This piece joins a turning flange to the next joint's housing in a robot wrist.

Zero is the end face of a 73.5 mm housing. It has a 58 mm bore, eight M3 threads 7 mm deep on a 66 mm circle (first at 22.5°) and a 3 mm dowel at 180° on that circle.

The flange, 80.99 mm h6, lies from 12 to 24.5 mm, where it steps out to an 85 mm shoulder. At 20 mm it has twelve radial M3 threads, first at 15°, and a 3 mm radial dowel at 0°. Its hub and screw heads, within 46 mm diameter, reach down to 7 mm. A rubber band seats on 90 mm diameter from 15.5 mm upward; the joint behind it is 93 mm across.

Wires pass through the middle. Peak torque is 70 N·m, tilting moment about 30 N·m. The flange must be gripped without play. It is in plain view. 500 a year.

Everything here is concentric, so I turn it from 6061 hollow bar and drill it afterwards.

The upper end is a lip with an 81 H7 bore and 90 mm outside. Its 4.5 mm wall is thin enough for twelve countersunk M3 screws to draw it tight on the flange. Friction then carries the torque. At 2.5 kN each the screws press with 30 kN; closing the widest gap, 0.067 mm, takes about half of that, and the rest holds 15,000 × 0.15 × 0.0405 = 91 N·m, above the 70 N·m peak. A 3.1 mm slot, open at the end, slides over the radial dowel, which has 0.1 mm of play there and only sets the angle.

The lower end is a 4 mm floor with a 57.9 mm spigot, 2.5 mm long, that centres on the housing. Eight M3 screws go in from inside, before the flange closes the space. At a modest 2.5 kN each they hold 8 × 2,500 × 0.15 × 0.033 = 99 N·m, above the 70 N·m peak. The 50 mm bore leaves the wires ample room.

Outside it matches the 93 mm joint, and an 8 mm radius leads down toward the smaller housing.

The part in CadQuery (millimetres):

```python
"""Wrist collar. The housing's end face, the brief's zero, lies at z = -81.5 here; z points up, toward the flange."""

import cadquery as cq

CLEARANCE = 3.4  # of the M3 screws
SUNK_HEAD = 2.24  # ISO 10642, in diameters
SUNK_BELOW = 0.2  # countersunk heads lie this far under a round face
PLAY = 0.1  # of a made spigot in its bore
LEAD_IN = 0.5
EDGE = 0.3
SEAM = 2
CLOCKED = 180  # where the dowel in a screw circle stands
THREAD = 3
DOWEL = 3

# The wrist joint. Its axis is z, toward the cap; the branch leaves along +x at z = 0.
joint_d, joint_end, band, lip_d = 93, -55, 11, 90
gear_flange_t, gear_nose = 7, 20
flange_d, flange_floor, flange_count = 81, 5, 12
lip_z, band_z = joint_end - SEAM, joint_end - band
screw_z = (lip_z + band_z) / 2
gear_z = joint_end + LEAD_IN + THREAD + gear_flange_t
output_z = gear_z - gear_nose
floor_z = output_z - flange_floor

# The collar
end, edge, floor = -81.5, 8, 4
spigot, bore, pcd, count = 58, 50, 66, 8
spigot_z = end - 2.5
spigot_r = (spigot - PLAY) / 2

collar = (
    cq.Workplane("XZ")
    .moveTo(bore / 2, spigot_z + LEAD_IN)
    .lineTo(bore / 2 + LEAD_IN, spigot_z)
    .lineTo(spigot_r - LEAD_IN, spigot_z)
    .lineTo(spigot_r, spigot_z + LEAD_IN)
    .lineTo(spigot_r, end)
    .lineTo(joint_d / 2 - edge, end)
    .tangentArcPoint((joint_d / 2, end + edge), relative=False)
    .lineTo(joint_d / 2, band_z - EDGE)
    .lineTo(joint_d / 2 - EDGE, band_z)
    .lineTo(lip_d / 2, band_z)
    .lineTo(lip_d / 2, lip_z)
    .lineTo(flange_d / 2 + LEAD_IN, lip_z)
    .lineTo(flange_d / 2, lip_z - LEAD_IN)
    .lineTo(flange_d / 2, floor_z - 1.5)
    .lineTo((pcd + 7) / 2, floor_z - 1.5)
    .lineTo((pcd + 7) / 2, end + floor)
    .lineTo(bore / 2 + LEAD_IN, end + floor)
    .lineTo(bore / 2, end + floor - LEAD_IN)
    .close()
    .revolve(360, (0, 0, 0), (0, 1, 0))
)

# The slot in the lip which clocks the flange
slot = (
    cq.Workplane("YZ", origin=((flange_d - 1) / 2, 0, lip_z))
    .slot2D(2 * (lip_z - screw_z) + DOWEL + 0.1, DOWEL + 0.1, 90)
    .extrude((lip_d - flange_d) / 2 + 1)
)
collar = collar.cut(slot)

# The screw circle in the floor, and the reamed hole in it that clocks one piece on the next
below = cq.Workplane("XY", origin=(0, 0, end - 1))
screws = below.polarArray(pcd / 2, 180 / count, 360, count).circle(CLEARANCE / 2).extrude(floor + 2)
dowel = below.polarArray(pcd / 2, CLOCKED, 360, 1).circle(DOWEL / 2).extrude(floor + 2)
collar = collar.cut(screws).cut(dowel)

# The radial screw holes in the lip that takes the joint's output flange
above = 0.2
sink_r = SUNK_HEAD * THREAD / 2 + SUNK_BELOW
hole_r = CLEARANCE / 2
socket_hole = (
    cq.Workplane("XZ", origin=(0, 0, screw_z))
    .polyline([
        (flange_d / 2 - 0.5, 0),
        (lip_d / 2 + above, 0),
        (lip_d / 2 + above, sink_r + above),
        (lip_d / 2 - sink_r + hole_r, hole_r),
        (flange_d / 2 - 0.5, hole_r),
    ])
    .close()
    .revolve(360, (0, 0, 0), (1, 0, 0))
)
for k in range(flange_count):
    collar = collar.cut(socket_hole.rotate((0, 0, 0), (0, 0, 1), (k + 0.5) * 360 / flange_count))

result = collar
```
